A robot carrier stands on an inverted steel tray of 3 mm sheet, and each wheel's drive is bolted to the tray's side skirt near a corner. This part closes that corner from below, so that the skirt can't twist under about 100 Nm from the wheel, and it shields a motor lead that crosses the corner. Measured from the tray's centre, the skirts' inner faces are at x = 219 and y = 500 mm, and they reach 57 mm below the floor's underside, with a 3 mm inside bend radius at the top. Backing plates for the drive's bolts occupy y = 317 to 483 on the side skirt. The lead must leave toward the middle, at x = 45. The end skirt has a notch 21 mm high, which ends at x = 101 at the lower edge and at x = 72 at its top. It works in mud and rain; 400 are needed a year.

The skirt's lower edge needs support behind the drive's bolts, and one folded sheet gives it. The part is laser cut from 2 mm S235 with a single bend, tumbled to break its edges, then welded in and coated with the body. The flat runs 209.8 mm along the tray, and the upright web rises 57 mm to the floor. That puts the web at y = 290, beyond the end of the backing plates, so the whole bolted length of skirt is supported. The width of 146.8 mm reaches from the side skirt to x = 72, where the notch has its full height. The side toward the middle stays open for the lead. A gap of 0.2 mm is left at the skirts for welding. The web's two top corners are cut off by 5 mm, because a square one would foul the tray's bend radius, and either can face the side skirt.

The model, in CadQuery:

```python
"""Corner plate. Its origin lies at x = 145.4 and y = 290 from the tray's centre, level with the skirts' lower edges; y runs to the end skirt, z up to the floor."""

import cadquery as cq

TRAY_W, TRAY_L, TRAY_H, TRAY_T = 444, 1006, 60, 3
SHEET_T = 2
SEAM = 0.2  # gap at welded edges
END_NOTCH = 72
CORNER_WEB_Y = 290  # the corner plates turn up here; the corner boxes stay open toward the middle

CORNER_PLATE_W = TRAY_W / 2 - TRAY_T - END_NOTCH - SEAM

length, height = TRAY_L / 2 - TRAY_T - CORNER_WEB_Y - SEAM, TRAY_H - TRAY_T
plate = (
    cq.Workplane("YZ")
    .polyline([(0, height), (0, 0), (length, 0), (length, SHEET_T), (SHEET_T, SHEET_T), (SHEET_T, height)])
    .close()
    .extrude(CORNER_PLATE_W / 2, both=True)
    .edges(cq.selectors.NearestToPointSelector((0, SHEET_T, SHEET_T)))
    .fillet(SHEET_T)
    .edges("<Y and <Z")
    .fillet(2 * SHEET_T)
    .edges("|Y")
    .edges(">Z")
    .chamfer(5)  # clears the tray's bend
)

result = plate
```
